This piece forms both ducts on the left side of a small camera drone, and is what people and walls touch. 500 a year.

Datum: midway between the two rotor axes, on the underside; x aft, y inboard, z up.
- Rotor axes at (±45, 0); propellers 78 mm across, blades between z = 16 and 25.
- It is held between a plate and a strip 26 mm apart, by seven 3.5 mm standoffs at (±32.8, -45.7), (±68.7, -41.0), (±92.3, 0) and (0, -24.3).
- Three 1.3 mm wires leave each motor along the floor toward (0, 59.4).
- Screws and nuts reach 3 mm down from above at (-55.6, 46.4), (-35.2, 45.4) and (55.6, 45.9).
- A hex key must pass from the front bore inboard at x = -74, z = 8.8.
- Between the axes, inboard neighbours start 48.3 mm from either axis.
- Beyond the axes, an 8 mm sleeve stands at (-81.7, 44.4) and a 5.4 mm screw lug at (76, 44.4).
- Soft to the touch, and as light as possible.

Soft and light means foam, routed from sheet: no tool, and the outline is flat anyway. The block is 26 mm high, to fill the space between plate and strip.

The bores are 83 mm, which leaves 2.5 mm round the propeller for the foam to give. Outboard, where knocks come, the wall is 12.5 mm thick. Toward the bay it is 6.5 mm, which ends 48 mm from the axis, just short of the neighbours. Beyond the axes the thick wall is cut flat at y = 39.4, 1 mm short of the sleeve. Between the bores 7 mm remains.

Slots 6.5 mm wide and 20 mm deep core the thick wall from below. They leave 3 mm on each side and a 6 mm roof, and stop short of every standoff. The standoff holes are 3.5 mm, a close fit that locates the block.

A channel of 8 x 2.5 mm under each wall passes the three wires side by side. Pockets 6.5 mm wide and 3.5 mm deep clear the screws and nuts, and a 3 mm cross hole lets the key through.

The part in CadQuery (millimetres):

```python
"""Left duct block."""

import math
import cadquery as cq

MOTOR_X, MOTOR_Y = 45, 59.4
PLATE_T = 2.66
BELLY_Z = 3
DUCT_H = 26
DUCT_PLATE_Z = BELLY_Z + PLATE_T
DECK_Z = DUCT_PLATE_Z + PLATE_T
CAP_FRONT_SCREW = (55.6, 13.5)
MOUNT_HOLE_M2, MOUNT_HOLE_M3 = (-55.6, 13), (-35.2, 14)  # for the action camera's mount
BORE_R, FOAM_R, FOAM_BAY_R, FOAM_END_Y = 41.5, 54, 48, 20
WAIST_Y, WAIST_HALF, WAIST_SCREW_Y = 30.4, 5.5, 24.3
RIM_SCREW_R = 47.3
LOBES = (105, 60, 0)
WIRE_WAY_W, WIRE_WAY_H = 8, 2.5
CORE_W, CORE_H, CORE_ARCS = 6.5, 20, [(-34, -10), (10, 50), (70, 95), (115, 130)]  # the foam is cored from below; from angle, to angle
RELIEF_POCKET, KEY_HOLE_D = (6.5, 3.5), 3  # room in the foam for screw tips and nuts under the top plate, and a way to the camera's screws
STANDOFF_D = 3.5
CAMERA_PIVOT = (-74, 0, 17.1)


def polar(r, angle, centre=(0, 0)):
    return centre[0] + r * math.cos(math.radians(angle)), centre[1] + r * math.sin(math.radians(angle))


def in_duct(x, y):
    """A place on the craft's right side, from the middle of the right duct block."""
    return x, y - MOTOR_Y


RIM_SCREWS = [(s * x, y) for s in (-1, 1) for x, y in (polar(RIM_SCREW_R, a, (MOTOR_X, 0)) for a in LOBES)] + [(0, WAIST_SCREW_Y)]
RELIEF_PLACES = [in_duct(*p) for p in (MOUNT_HOLE_M2, MOUNT_HOLE_M3, CAP_FRONT_SCREW)]
KEY_HOLE_AT = (*in_duct(CAMERA_PIVOT[0], FOAM_END_Y), CAMERA_PIVOT[2] - DECK_Z)


def toward_hub(sx, sy=1):
    """The angle at which a motor's arm and wires leave for the middle of the craft."""
    return math.degrees(math.atan2(-sy * MOTOR_Y, -sx * MOTOR_X))


def from_motor(edge):
    """How far an upright edge stands from the nearer motor's axis."""
    c = edge.Center()
    return math.hypot(abs(c.x) - MOTOR_X, c.y)


def duct_body():
    end_y = in_duct(0, FOAM_END_Y)[1]
    return (
        cq.Workplane("XY")
        .moveTo(0, WAIST_Y)
        .lineTo(WAIST_HALF, WAIST_Y)
        .lineTo(WAIST_HALF, math.sqrt(FOAM_R**2 - (MOTOR_X - WAIST_HALF) ** 2))
        .threePointArc((MOTOR_X + FOAM_R, 0), (MOTOR_X + math.sqrt(FOAM_R**2 - end_y**2), end_y))
        .lineTo(MOTOR_X + math.sqrt(FOAM_BAY_R**2 - end_y**2), end_y)
        .threePointArc((MOTOR_X, -FOAM_BAY_R), (0, -math.sqrt(FOAM_BAY_R**2 - MOTOR_X**2)))
        .close()
        .extrude(DUCT_H)
        .mirror("YZ", union=True)
        .polyline([(-WAIST_HALF, WAIST_Y), (WAIST_HALF, WAIST_Y), (13, 50), (-13, 50)])
        .close()
        .cutThruAll()
        # the inside corners, then the outside ones, which lie on the foam's rim
        .edges("|Z").filter(lambda e: from_motor(e) < FOAM_R - 1).fillet(4.5)
        .edges("|Z").filter(lambda e: abs(from_motor(e) - FOAM_R) < 0.01
                            and abs(e.Center().y) > 1).fillet(3)
        .pushPoints([(-MOTOR_X, 0), (MOTOR_X, 0)])
        .circle(BORE_R)
        .cutThruAll()
    )


def duct_cores():
    motor = (MOTOR_X, 0)
    r = (BORE_R + FOAM_R) / 2
    inner, outer = r - CORE_W / 2, r + CORE_W / 2
    cores = cq.Workplane("XY")
    for start, end in CORE_ARCS:
        middle = (start + end) / 2
        cores = (
            cores.moveTo(*polar(outer, start, motor))
            .threePointArc(polar(outer, middle, motor), polar(outer, end, motor))
            .threePointArc(polar(CORE_W / 2, end + 90, polar(r, end, motor)), polar(inner, end, motor))
            .threePointArc(polar(inner, middle, motor), polar(inner, start, motor))
            .threePointArc(polar(CORE_W / 2, start - 90, polar(r, start, motor)), polar(outer, start, motor))
            .close()
        )
    return cores.extrude(CORE_H).mirror("YZ", union=True)


def make_duct_block():
    """The right side's."""
    relief = (
        cq.Workplane("XY", origin=(0, 0, DUCT_H))
        .pushPoints(RELIEF_PLACES)
        .circle(RELIEF_POCKET[0] / 2)
        .extrude(-RELIEF_POCKET[1])
    )
    key_hole = cq.Workplane("XZ", origin=KEY_HOLE_AT).circle(KEY_HOLE_D / 2).extrude(-FOAM_END_Y)
    block = (
        duct_body()
        .pushPoints(RIM_SCREWS)
        .circle(STANDOFF_D / 2)
        .cutThruAll()
        .cut(duct_cores())
        .cut(relief)
        .cut(key_hole)
    )
    for sx in (-1, 1):  # the phase wires pass under the wall
        block = block.cut(
            cq.Workplane("XY")
            .box(FOAM_R, WIRE_WAY_W, WIRE_WAY_H, centered=(False, True, False))
            .rotate((0, 0, 0), (0, 0, 1), toward_hub(sx))
            .translate((sx * MOTOR_X, 0, 0))
        )
    return block


result = make_duct_block().mirror("XZ")
```
